A punch press of 5,900 kg stands on two legs, and this part is the seat on top of each, between two hollow steel pedestals and the press's bed. Take the datum on its top face, midway between two tie rods at x ±279.4 mm, with y towards the press's middle: each rod ends in a 90 mm round nut that hangs 48 mm below the datum, the bed's 203 x 152 mm posts stand centred on the rods, and the bed's floor has holes for M20 screws at x ±335, y +108 mm. The pedestals' tops reach from x 150 to 398 mm on either side and from y -287 to +103 mm, with 12.7 mm walls. The seat carries up to 40 kN of weight, as the working force stays in the frame above; 48 are needed a year.

The seat has to spread two post loads of 20 kN onto thin pedestal walls and let the rod nuts through. I use a flame-cut S235 plate, 810 x 432 x 38.1 mm, which welds readily to the pedestals.

Two 110 mm holes clear the nuts by 10 mm all round. Beside such a hole 138 mm of plate is left over a pedestal. Spanning 365 mm between its walls, it sees 20 kN x 365 / 4 = 1.8 kN m, or 55 MPa.

The plate stands 7 mm beyond the pedestals at the ends and the outer side, a ledge for the fillet weld. On the inner side it runs 35 mm past them, so that the two M20 threads sit 30 mm from the edge. They are tapped right through, in a jig, so that they meet the bed's holes. The corners have a 20 mm radius, and the plate is painted with the leg.

The part in CadQuery (millimetres):

```python
"""Leg top. The origin is the middle of the underside; the brief's datum lies at y 78, z 38.1."""

import cadquery as cq

WINDOW = 355.6
BOX_W = 203.2
CORNER_X, CORNER_Y = (WINDOW + BOX_W) / 2, 508
TIE_NUT_D = 90
LEG_Y = 600
LEG_TOP_W, LEG_TOP_D, LEG_TOP_T, LEG_TOP_SHIFT = 810, 432, 38.1, 14
LEG_SCREW_D, LEG_SCREW_X, LEG_SCREW_Y = 20, 335, 400

# y of the plate's middle, out from the middle of the press
LEG_TOP_Y = LEG_Y - LEG_TOP_SHIFT

result = (
    cq.Workplane("XY")
    .box(LEG_TOP_W, LEG_TOP_D, LEG_TOP_T, centered=(True, True, False))
    .edges("|Z")
    .fillet(20)
    .faces(">Z")
    .workplane(origin=(0, 0, 0))
    .pushPoints([(x, LEG_TOP_Y - CORNER_Y) for x in (-CORNER_X, CORNER_X)])
    .hole(TIE_NUT_D + 20)
    .faces(">Z")
    .workplane(origin=(0, 0, 0))
    .pushPoints([(x, LEG_TOP_Y - LEG_SCREW_Y) for x in (-LEG_SCREW_X, LEG_SCREW_X)])
    .hole(LEG_SCREW_D)
)
```
